We need the fixed panel that carries the robot's domed top on behind its lid and hides the screws of the hinges and the rear two of the scanner's cap. Datum: the body's vertical axis, y rearward, z above the floor.

- Dome: z 78 on the axis, 70.5 at radius 157.
- Lid: its rear edge is straight, at y 104.6. Leave about 1 mm.
- Scanner's collar: 89.2 across at its foot, centred at y 100. Leave an even gap. Its flange lies on the deck under the panel, with its top at z 67; at y 109 it reaches out to x ±69.5.
- Rim of the shell: starts at radius 161.
- Deck below: top at z 65, 2.4 thick. It has round holes of 4.15 at (±108, 108.6) and (±36, 149), and slots 6.6 wide, y 136.4 to 138.8 at x ±66 and y 150.9 to 153.3 at x ±22.
- Screw heads on the deck reach z 68.8.

It sees only a hand's push and a damp cloth, but it is in full view. It goes on after the lid, from above, with no visible fixing. 1,000,000 a year.

The panel is all surface, so I mould it in PC-ABS with a polished cavity on the outside and put every fixing underneath. The skin follows the given dome and thins from about 2.5 mm near the scanner to 1.9 mm at the rim. Its underside stays above the screw heads.

The opening is 92 mm, which leaves 1.4 mm round the collar's foot, and the front edge stands 1.1 mm behind the lid. Behind the opening only an 11 mm neck joins the two halves, so two pegs and two hooks stand close beside it. Pegs and hooks alone do not hold up the front corners beside the scanner: these overhang the line through each half's two pegs by 33 mm, and the neck is too limp to help. A light push would sink such a corner about 2 mm by the pegs' play alone, and 20 N would bend each peg with 20 × 33 / 2 = 330 N mm, about 55 MPa, where PC-ABS yields. So each half has a rib under the skin, at y 109 from x 49 to 57 (and its mirror image), reaching down to z 67.1. A pushed corner sinks about 0.1 mm before the rib, 4 mm away from it, comes to rest on the collar's flange. The rib is 1.2 mm thick, half as thick as the skin there, to keep sink marks off the polished face.

Four 4 mm pegs locate the panel in the round holes. Their shoulders, 4.6 mm across, rest on the deck and set the height. The pegs are hollow, because solid ones would sink the polished face. Four legs, 6 mm wide and 1.2 mm thick, pass the slots and catch under the deck with 0.6 mm barbs. A slide in the mould forms the barbs. The outer edge is rounded by 0.5 mm.

CAD program (CadQuery, mm):

```python
"""Rear panel."""

import math
import cadquery as cq


def both(*points):
    """Each point and its mirror image across the middle plane."""
    return [(side * x, *rest) for x, *rest in points for side in (1, -1)]


HEIGHT = 94.5
WALL = 2.4
DECK = 65
LEG, BARB = 1.2, 0.7  # snap legs
LID_R, LID_EDGE, LID_CROWN, LID_WALL = 157, 70.5, 78, (3.2, 1.9)
DOME_R = (LID_R**2 + (LID_CROWN - LID_EDGE) ** 2) / (2 * (LID_CROWN - LID_EDGE))
SEAM = 104.6
SEAM_GAP = 1.1
PANEL_PEGS, PANEL_PEG, PANEL_HOOKS, PANEL_HOOK = both((108, 108.6), (36, 149)), 4, both((66, 136.5), (22, 151)), 6
TURRET = (0, 100)
TURRET_HOLE = 92
FLANGE = 2  # thickness of the scanner collar's flange, which lies on the deck
PANEL_RESTS, PANEL_REST = both((53, 109)), (8, 1.2)  # ribs under the front corners: middle; length and thickness


def snap_leg(face, side, root, catch, barb=BARB):
    """The section of a leg that springs in behind a wall's edge at catch; its barb points to side, and lets go on a 45 degree ramp."""
    way = math.copysign(1, catch - root)
    return [(face + side * u, v) for u, v in ((-LEG, root), (0, root), (0, catch), (barb, catch + way * barb), (barb, catch + way * (barb + 0.3)),
                                              (-0.2, catch + way * 3), (0.15 - LEG, catch + way * 3))]


def dome_height(radius):
    return LID_CROWN - DOME_R + math.sqrt(DOME_R**2 - radius**2)


def dome(reach=LID_R):
    """The skin of lid and rear panel, thickest in the middle of its span."""
    middle, edge = LID_WALL
    top = [(r, dome_height(r)) for r in (0, reach / 2, reach)]
    low = [(r, dome_height(r) - middle + (middle - edge) * (r / reach) ** 2) for r in (0, reach / 2, reach)]
    section = (
        cq.Sketch()
        .arc(*top)
        .segment(top[2], low[2])
        .arc(*reversed(low))
        .segment(low[0], top[0])
        .assemble()
        .vertices(cq.selectors.NearestToPointSelector((*top[2], 0)))
        .fillet(0.5)
        .reset()
    )
    return cq.Workplane("XZ").placeSketch(section).revolve(360, (0, 0, 0), (0, 1, 0))


panel = dome().intersect(
    cq.Workplane("XY", origin=(0, SEAM + SEAM_GAP, DECK))
    .box(400, 200 - SEAM - SEAM_GAP, HEIGHT - DECK, centered=(True, False, False))
)
panel = panel.cut(cq.Workplane("XY", origin=(*TURRET, DECK)).circle(TURRET_HOLE / 2).extrude(HEIGHT - DECK))

r = PANEL_PEG / 2
for x, y in PANEL_PEGS:  # hollow pegs, each with a shoulder
    top = dome_height(math.hypot(x, y)) - 1.3
    panel = panel.union(
        cq.Workplane("XZ", origin=(x, y, 0))
        .polyline([(0.85, top), (r + 0.4, top), (r + 0.3, DECK), (r, DECK), (r, DECK - 2.6), (r - 0.1, DECK - 4), (1, DECK - 4)])
        .close()
        .revolve(360, (0, 0, 0), (0, 1, 0))
    )

for x, y in PANEL_RESTS:  # a pushed corner comes to rest on the flange, 0.1 below
    long, thick = PANEL_REST
    top = dome_height(math.hypot(x, y)) - 1.3
    panel = panel.union(
        cq.Workplane("XY", origin=(x, y, top))
        .workplane(invert=True)
        .rect(long, thick)
        .extrude(top - (DECK + FLANGE + 0.1), taper=1)
    )

for x, y in PANEL_HOOKS:
    panel = panel.union(
        cq.Workplane("YZ", origin=(x - PANEL_HOOK / 2, 0, 0))
        .polyline(snap_leg(y, -1, dome_height(math.hypot(x, y)) - 1.3, DECK - WALL, BARB - 0.1))
        .close()
        .extrude(PANEL_HOOK)
    )

result = panel
```
